The part links a vacuum glass lifter to a hoist's hook. The lifter hangs from a different point for each position of the pane, and the crew moves the hook between lifts.

Requirements, measured horizontally from the lifter's tilt pin, with plus toward the glass:

- Hanging points at +59 mm for an upright pane and at -44 mm for a flat one, and one midway for larger hook blocks.
- It stands on a flat steel beam, 76 mm wide, that reaches from -136 to +95 mm.
- The one-tonne hook needs an opening of at least 30 mm and accepts a thickness of up to 18 mm.
- Load 6.5 kN on any one point, with the hook swinging up to 10 degrees sideways.
- 200 a year, for dry workshops.

Three hanging points in one line suit a single flat plate on edge, welded along the beam. I cut it by laser from 15.88 mm S355, which fits the hook and gives it a broad seat.

The openings are 36 mm, at a pitch of 51.5 mm. The bridges between them are the narrowest places, at 15.5 mm. Under 6.5 kN they see 6,500 / (2 × 15.5 × 15.88) = 13 MPa, so there is plenty left for wear by the hook.

The centres stand 36 mm above the beam. That leaves 18 mm of steel under each opening, away from the weld, and as much above it. The top corners are rounded to 36 mm, concentric with the outer openings, so the rim is even there. The plate ends up 175 mm long and 72 mm high. A sideways pull of 1.1 kN at 54 mm bends its foot with 20 MPa, even if just the 72 mm under one opening resist it. It is powder coated with the welded beam.

The part in CadQuery (millimetres):

```python
"""Eye plate, drawn lying down: X runs toward the glass, with x = 0 5 mm past the tilt pin, and Y runs up from the beam."""

import cadquery as cq

PIVOT = (-5, 44)  # x of the tilt pin, and its height over an upright pane's centre
EYE, EYE_HOLE, EYE_RIM, EYE_COUNT = 15.88, 36, 36, 3  # for a one-tonne hook
EYE_UPRIGHT, EYE_FLAT = 54, PIVOT[0] - PIVOT[1]  # x of the eye for an upright pane, and of that over a flat pane's centre

plate = (
    cq.Workplane("XY", origin=((EYE_UPRIGHT + EYE_FLAT) / 2, EYE_RIM, 0))
    .box(EYE_UPRIGHT - EYE_FLAT + 2 * EYE_RIM, 2 * EYE_RIM, EYE, centered=(True, True, False))
    .edges("|Z and >Y")
    .fillet(EYE_RIM)
    .faces(">Z")
    .workplane(origin=((EYE_UPRIGHT + EYE_FLAT) / 2, EYE_RIM, 0))
    .rarray((EYE_UPRIGHT - EYE_FLAT) / (EYE_COUNT - 1), 1, EYE_COUNT, 1)
    .hole(EYE_HOLE)
)

result = plate
```
